A portal at the front of the generating set's skid protects the radiator from knocks and carries the front end of the exhaust. This job is its upright, one on each side, 80 a year.

Measure from the skid's top face, its centre plane and its front end:

- The skid's side member offers a flat top, 6 mm thick, from 440 to 486 mm off the centre plane.
- A 30 mm square cross bar lies on both uprights. Its underside is 1,480 mm up, its centre line 30 mm behind the front end, and its ends are 486 mm off the centre plane.
- The radiator's frame reaches 415 mm off the centre plane and must stay clear. On the right, seen from in front, the lug for its stay reaches 455 mm, 1,045 mm up and 52 to 82 mm behind the front end.

The exhaust puts about 17 kg on the bar. The worst case is a fitter who steadies himself on it: allow 500 N fore and aft at the bar's middle height, shared by both uprights. The set stands indoors but is moved by crane in the open.

The upright is a cantilever 1.5 m tall that may be pushed fore and aft, so it wants a closed section. I use 30 × 30 × 3 mm square tube in S235, sawn square to 1,480 mm. No other work is needed before welding.

Each post takes 250 N at 1,495 mm, which is 374 N m at its foot. With a section modulus of about 2,500 mm³ the stress there is 150 MPa, against a yield of 235 MPa. The 17 kg of exhaust hardly counts beside that.

The 30 mm width matches the cross bar. With its centre 471 mm off the middle, the post covers 456 to 486 mm. It therefore stands wholly on the flat of the side member, finishes flush with the bar's end and clears the sides of the radiator's frame by 41 mm. The stay's lug comes closer: it lies 7 mm behind the right-hand post and ends 1 mm short of its inner face. The radiator is therefore slid in a little to the left, and moved across once the lug is past the post.

That 1 mm is too little in use. Under its 250 N the post bends back 250 × 1,045² × (3 × 1,495 − 1,045) / (6 × 210,000 × 37,500) = 20 mm at the lug's height, so it moves in beside the lug, and a welded frame can't be held to 1 mm there. The lug must end 5 mm further in, at 450 mm, with its bolt hole and the stay moved in as much. That leaves 6 mm. Skid and bar cover both open ends, so welding all round also closes the tube.

The part in OpenSCAD (millimetres):

```openscad
// Guard post. The origin is the middle of its foot, on the skid's top face.
// SKID_TOP and GUARD_TOP are heights above the floor; BLOCK_H is the block under the skid.

$fn = 96;

SKID_H = 210;
BLOCK_H = 80;
SKID_TOP = BLOCK_H + SKID_H;
POST = 30;
GUARD_TOP = 1800;
TUBE_WALL = 3;
TUBE_CORNER = 4;

eps = 0.01;

// A centred square, with its corners rounded.
module rounded_square(size, r) {
    offset(r = r)
        square(size - 2 * r, center = true);
}

size = POST;
length = GUARD_TOP - POST - SKID_TOP;

difference() {
    linear_extrude(height = length)
        rounded_square(size, TUBE_CORNER);
    translate([0, 0, -eps])
        linear_extrude(height = length + 2 * eps)
            rounded_square(size - 2 * TUBE_WALL, TUBE_CORNER - TUBE_WALL);
}
```
